Inside a robot's hollow mast, this part holds the handlebar, which passes through from side to side.

- Datum: the bar's axis and the mast's middle.
- Bar: steel tube, 22 mm outside, pushed in from the side once this part is in the mast.
- Mast: flat inner faces 40.5 mm ahead of and behind the axis. The rear wall, 2.5 thick, has two 6.6 mm holes at the axis's height, 18 each side of the middle.
- Cables run up behind the bar, from 31 mm each side of the middle outward.
- Tools reach in only from the mast's open top.
- Load: a hand pushes or pulls the bar level with 200 N, up to 238 mm from the middle.
- 1,000 a year.

The bar must slide in freely and then be gripped from above. A slit block does both, and its section is the same all along, so it is a 6063-T6 extrusion, sawn to length, bored and drilled.

It is 60 long, which just clears the cables, and 32 high. Its back reaches the rear wall, where two M6 screws enter threads 16 deep. The nose ends 25 ahead of the axis. A 3 mm slit runs from there to the bore. At 22 mm, the tube's own size, the bore would leave no play and the bar wouldn't slide in freely, so it is extruded a little under size and then bored to 22.1 mm. To close it on the bar again takes about 0.3 mm (0.1 x pi) of the slit's 3. That bends the 5 mm walls over and under the bore to about 130 MPa, and 6063-T6 yields at 170. Much more play would bend them for good.

Two upright M6 screws close the slit. They pass the upper jaw and thread into the lower, so a long key from the mast's top tightens them.

A 200 N push at 238 mm turns the block with 48 N m. It rocks on one end, 48 mm from the far screw, which then holds about 1 kN. That is light work for an M6.

The model, in build123d:

```python
"""Bar clamp. A slit extrusion that grips the handlebar inside the mast."""

from build123d import *

SIDES = (1, -1)
X, Y, Z = Vector(1, 0, 0), Vector(0, 1, 0), Vector(0, 0, 1)
CLEAR = {3: 3.4, 4: 4.5, 5: 5.5, 6: 6.6, 8: 9}  # clearance holes of metric screws
PITCH = {3: 0.5, 4: 0.7, 5: 0.8, 6: 1, 8: 1.25, 10: 1.5}
MAST_D = 86
MAST_T = 2.5
BAR_D = 22
BAR_PLAY = 0.1  # the bore is finished this much wider than the bar, which slides in; much more would overbend the jaws
CLAMP_L, CLAMP_H, CLAMP_NOSE, CLAMP_SLIT, CLAMP_SCREW_X, PINCH_Y = 60, 32, 25, 3, 18, -18
CLAMP_THREAD = 16


def facing(origin, z_dir, x_dir=None):
    """A place whose own z points along z_dir; its own y points up where it can."""
    z_dir = Vector(z_dir).normalized()
    return Location(Plane(origin, x_dir or (X if abs(z_dir.Z) > 0.999 else Z.cross(z_dir)), z_dir))


def outline(points, radius=0):
    """A polygon with all its corners rounded."""
    with BuildSketch() as sketch:
        with BuildLine():
            Polyline(*points, close=True)
        make_face()
        if radius:
            fillet(sketch.vertices(), radius)
    return sketch.sketch


def turned(profile):
    """A solid of revolution about z from (radius, z) corners."""
    with BuildPart() as solid:
        with BuildSketch(Plane.XZ):
            add(outline(profile))
        revolve(axis=Axis.Z)
    return solid.part


def prism(sketch, z0, z1, taper=0, plane=Plane.XY):
    with BuildPart() as solid:
        with BuildSketch(plane.offset(z0)):
            add(sketch)
        extrude(amount=z1 - z0, taper=taper)
    return solid.part


def oblong(width, height, radius=0, at=(0, 0)):
    with BuildSketch() as sketch:
        with Locations(at):
            if 2 * radius >= height:
                SlotOverall(width, height)
            elif radius:
                RectangleRounded(width, height, radius)
            else:
                Rectangle(width, height)
    return sketch.sketch


def brick(x0, x1, y0, y1, z0, z1):
    return Solid.make_box(abs(x1 - x0), abs(y1 - y0), abs(z1 - z0), Plane((min(x0, x1), min(y0, y1), min(z0, z1))))


def drill(places, diameter, depth, sink=0, point=False):
    """Holes in the piece that is being built, each going in along the -z of its place."""
    r = diameter / 2
    mouth = [(sink / 2, 0), (r, r - sink / 2)] if sink else [(r, 0)]
    tool = turned([(0, 0), *mouth, (r, -depth), (0, -depth - 0.6 * r * point)])
    add([place * tool for place in places], mode=Mode.SUBTRACT)


def tap(places, size, depth):
    """Blind tapped holes, drilled three pitches deeper than the thread."""
    drill(places, size, depth)
    drill(places, size - PITCH[size], depth + 3 * PITCH[size], point=True)


def on_top(points, z):
    return [Pos(x, y, z) for x, y in points]


def clamp_section():
    back = MAST_D / 2 - MAST_T
    with BuildSketch() as section:
        add(oblong(back + CLAMP_NOSE, CLAMP_H, 3, at=((back - CLAMP_NOSE) / 2, 0)))
        Circle((BAR_D + BAR_PLAY) / 2, mode=Mode.SUBTRACT)
    return section.sketch


PINCH_SEATS = [(s * CLAMP_SCREW_X, PINCH_Y) for s in SIDES]
CLAMP_TAPS = [facing((s * CLAMP_SCREW_X, MAST_D / 2 - MAST_T, 0), Y) for s in SIDES]

with BuildPart() as clamp:
    add(prism(clamp_section(), -CLAMP_L / 2, CLAMP_L / 2, plane=Plane.YZ))
    add(brick(-CLAMP_L, CLAMP_L, -CLAMP_NOSE, 0, -CLAMP_SLIT / 2, CLAMP_SLIT / 2), mode=Mode.SUBTRACT)
    drill(on_top(PINCH_SEATS, CLAMP_H / 2), CLEAR[6], CLAMP_H / 2)
    drill(on_top(PINCH_SEATS, 0), 6, CLAMP_H / 2)
    tap(CLAMP_TAPS, 6, CLAMP_THREAD)

result = clamp.part
```
